A soft gripper finger hangs under its arm on this bracket. The datum is the middle one of three M3 screws in the arm's flat underside, 8 mm apart in a radial row. The finger's side lies 20 mm across from that row, on a vertical plane. Its clamp is held there by two M3 standoffs, 7 mm apart, with knurls of 4.24 mm and heads of 4.8 mm. Their midpoint is 1.45 mm outward and 25 below the arm, and their line is tilted 9°, outer end up. Two clamp tabs, 2 mm thick and 4.7 high, need locating 8.4 mm either side of that midpoint and 1 mm above the line. With the clamp's taper, the outer tab stands plumb and the inner one leans 18°, lower end outward. Fruit pushes radially with 26 N, 27 mm lower down, and the finger mount must survive a 100 N knock square to the plane. Packhouse air, wiped down daily; 3,000 a year.

The knock decides the thickness. It acts 25 mm below the arm, and the weakest line is the foot's row of holes, where 25.7 − 3 × 3.4 = 15.5 mm of width is left. In 3 mm sheet that gives 2,500 / 23.25 mm³ = 108 MPa, about half the yield of 304 stainless. In 2 mm it would be 240 MPa and would bend.

The flat is laser-cut and bent once, with an inside radius of 6 mm. The foot takes the arm's screws, and the upright is the plane for the finger. Slots of 3.2 × 5 mm locate the clamp's tabs, so they carry the finger's turning moment instead of the standoffs.

The two 4.2 mm standoff holes are drilled and countersunk in a jig after bending, so their press fit doesn't depend on a laser edge. The heads then lie flush outside. The lower edge follows the clamp's slant.

The part in FreeCAD (millimetres):

```python
"""Angle bracket. The origin is the corner of the foot's upper face; the upright hangs at +y."""

import FreeCAD as App
import Part
from FreeCAD import Vector
from math import atan2, cos, degrees, hypot, radians, sin, tan

CLEAR = {2.5: 2.7, 3: 3.4, 4: 4.5, 5: 5.5, 6: 6.6}
LEAD_IN = 0.3
BRACKET_L, BRACKET_B, BRACKET_T, BRACKET_R = 25.7, 27, 3, 6
FOOT_HOLE_PITCH, FOOT_HOLE_EDGE, FOOT_CORNER = 8, 4, 2
ROOT_X, ROOT_DROP = 14.3, 25  # the middle between the clamp screws, from the bracket's inner edge and top
HALF_ANGLE = 9
SCREW_PITCH, NUT_HOLE, NUT_SINK_D = 7, 4.2, 4.8
SIGHT_D, SIGHT_RISE = 5, 5.5
SLOT_W, SLOT_H = 3.2, 5
BRACKET_TOE, BRACKET_CORNER = 11.1, 1  # half the width of the lower edge
CLAMP_T = 2
CLAMP_R = 2
CLAMP_L = 20.7
CLAMP_TOP, CLAMP_END = -6.7, 3.6
HEEL_W = SLOT_H - 0.3
SLIT_W = 1.3
SLIT_Y = -4.1

X, Y, Z = Vector(1, 0, 0), Vector(0, 1, 0), Vector(0, 0, 1)


def polar(r, angle):
    return r * cos(radians(angle)), r * sin(radians(angle))


def turned(point, angle):
    return polar(hypot(*point), degrees(atan2(point[1], point[0])) + angle)


FOOT_HOLES = [(BRACKET_L / 2 + k * FOOT_HOLE_PITCH, FOOT_HOLE_EDGE) for k in (-1, 0, 1)]


def clamp_half(y):
    """Half the clamp's width at y."""
    return CLAMP_L / 2 - (y - CLAMP_TOP) * tan(radians(HALF_ANGLE))


def on_upright(x, y):
    """A point of the finger's root on the bracket's upright, as x and drop from the top."""
    dx, dy = turned((x, y), -HALF_ANGLE)
    return ROOT_X + dx, ROOT_DROP + dy


def leg_frame(side):
    """The outer face of a clamp leg at the height of the screws; x points out of the clamp on side 1, y down the leg."""
    return App.Placement(Vector(side * clamp_half(0), 0, 0), App.Rotation(Z, side * HALF_ANGLE))


BEND_OUT = CLAMP_R + CLAMP_T
LEG_SHIFT = BEND_OUT * tan(radians(HALF_ANGLE))
LEG_SLIT = SLIT_Y / cos(radians(HALF_ANGLE)) + LEG_SHIFT / 2
TAB_TOP = LEG_SLIT + SLIT_W / 2


def on_leg(side, out, y):
    point = leg_frame(side).multVec(Vector(side * out, y, 0))
    return point.x, point.y


def upright_point(x, drop):
    """A point on the upright's inner face."""
    return Vector(x, BRACKET_B - BRACKET_T, -drop)


def make_foot():
    foot = Part.makeBox(BRACKET_L, BRACKET_B - BRACKET_R - BRACKET_T, BRACKET_T, Vector(0, 0, -BRACKET_T))
    corners = [e for e in foot.Edges if e.BoundBox.ZLength > BRACKET_T / 2 and e.CenterOfMass.y < FOOT_CORNER]
    foot = foot.makeFillet(FOOT_CORNER, corners)
    holes = [Part.makeCylinder(CLEAR[3] / 2, BRACKET_T, Vector(x, y, -BRACKET_T)) for x, y in FOOT_HOLES]
    return foot.cut(holes)


def make_bend():
    outer = BRACKET_R + BRACKET_T
    centre = Vector(0, BRACKET_B - outer, -outer)
    diagonal = Vector(0, cos(radians(45)), sin(radians(45)))
    profile = Part.Wire([
        Part.Arc(centre + Z * outer, centre + diagonal * outer, centre + Y * outer).toShape(),
        Part.LineSegment(centre + Y * outer, centre + Y * BRACKET_R).toShape(),
        Part.Arc(centre + Y * BRACKET_R, centre + diagonal * BRACKET_R, centre + Z * BRACKET_R).toShape(),
        Part.LineSegment(centre + Z * BRACKET_R, centre + Z * outer).toShape(),
    ])
    return Part.Face(profile).extrude(X * BRACKET_L)


def make_upright():
    """The bracket's upright below the bend."""
    start = BRACKET_R + BRACKET_T
    toe = on_upright(-BRACKET_TOE, CLAMP_END)
    kink = (0, toe[1] - toe[0] / tan(radians(2 * HALF_ANGLE)))
    heel = (BRACKET_L, toe[1] - (BRACKET_L - toe[0]) * tan(radians(HALF_ANGLE)))
    points = [upright_point(*p) for p in ((0, start), (BRACKET_L, start), heel, toe, kink, (0, start))]
    upright = Part.Face(Part.makePolygon(points)).extrude(Y * BRACKET_T)
    # the edges at the heel and the toe
    corners = [e for e in upright.Edges if e.BoundBox.YLength > BRACKET_T / 2 and e.CenterOfMass.z < -ROOT_DROP]
    upright = upright.makeFillet(BRACKET_CORNER, corners)

    cutters = [Part.makeCylinder(SIGHT_D / 2, BRACKET_T, upright_point(*on_upright(0, -SIGHT_RISE)), Y)]
    slot = Part.makeBox(SLOT_W, BRACKET_T, SLOT_H, Vector(-SLOT_W / 2, 0, -SLOT_H / 2))
    slot = slot.makeFillet(LEAD_IN, [e for e in slot.Edges if abs(e.CenterOfMass.y - BRACKET_T / 2) < 0.01])
    for side in (-1, 1):
        place = upright_point(*on_upright(*on_leg(side, -CLAMP_T / 2, TAB_TOP + HEEL_W / 2)))
        turn = App.Rotation(Y, (side - 1) * HALF_ANGLE)
        cutters.append(slot.transformed(App.Placement(place, turn).toMatrix()))
    return upright.cut(cutters)


NUT_PLACES = [upright_point(*on_upright(s * SCREW_PITCH / 2, 0)) for s in (-1, 1)]

bracket = make_foot().multiFuse([make_bend(), make_upright()]).removeSplitter()
sink = (NUT_SINK_D - NUT_HOLE) / 2
for place in NUT_PLACES:
    bracket = bracket.cut(Part.makeCylinder(NUT_HOLE / 2, BRACKET_T, place, Y))
    bracket = bracket.cut(Part.makeCone(NUT_HOLE / 2, NUT_SINK_D / 2, sink, place + Y * (BRACKET_T - sink), Y))

result = bracket
Part.show(result)
```
